A vertical coolant pump carries its impellers on a splined shaft. A nut at the shaft's lower end squeezes impellers and bearing sleeve upward, and this part passes the squeeze on to a stop ring. Heights count from the sleeve's top face.

- Shaft: spline 13 x 16 mm, running right through.
- Sleeve: 20 mm outside, 16 mm bore.
- Stop ring: two loose halves, together 18.4 mm across and 2.5 mm thick, underside at 132.4 mm. They sit in a shaft groove 11.5 mm across and must not be able to leave it.
- The shaft seal begins at 137.9 mm.
- Squeeze: 5,000 N, from an M8 nut at 8 Nm.
- Speed: 3,420 rpm.
- Coolant with fine grit, 0 to 80 °C, rises round the part through 40 mm holes.
- Quantity: 10,000 a year.

The part has two tasks: carry 5,000 N over 132.4 mm, and keep two loose half rings in their groove. One stainless tube does both. It is sawn to length, then turned, because its ends must be square to load the stack evenly.

The outside is 20 mm, the same as the sleeve, which leaves 10 mm all round for the coolant in the 40 mm holes. The 16.4 mm bore clears the spline by 0.2 mm a side.

A recess in the top, 18.7 mm across and 2.5 mm deep, takes the half rings. They have 0.15 mm of play a side but sit over 2 mm deep in the groove, so they cannot get out. The rim round them is only 0.65 mm thick, but it carries none of the squeeze. That passes through the recess floor, where the rings cover about 53 mm²: 5,000 / 53 = 94 MPa, under half the yield stress of 304.

The part in CadQuery (millimetres):

```python
"""Long spacer. Its recess keeps the two halves of the stop ring in their groove."""

import cadquery as cq

PITCH = 21
CHAMBERS = 9
STAGES = 3
FOOT_H = 5
INLET_H = 50
SHROUD_T = 0.6
SHROUD_Z = 5
BLADE_H = 5
DISC_T = 1
SPACER_D = 20
SPACER_BORE = 16.4
SLEEVE_L = 14
BLADE_Z = SHROUD_Z + SHROUD_T
DISC_Z = BLADE_Z + BLADE_H
SEAMS = [INLET_H + PITCH * k for k in range(CHAMBERS + 1)]
FLOORS = [z - FOOT_H for z in SEAMS[:-1]]
STOP_Z = 245
STOP_D = 18.4
STOP_T = 2.5
SLEEVE_Z = FLOORS[STAGES - 1] + DISC_Z + DISC_T
LONG_SPACER_L, STOP_RECESS_D = STOP_Z + STOP_T - SLEEVE_Z - SLEEVE_L, STOP_D + 0.3

spacer = (
    cq.Workplane("XY")
    .circle(SPACER_D / 2)
    .extrude(LONG_SPACER_L)
    .faces(">Z")
    .workplane()
    .cboreHole(SPACER_BORE, STOP_RECESS_D, STOP_T)
)

result = spacer
```
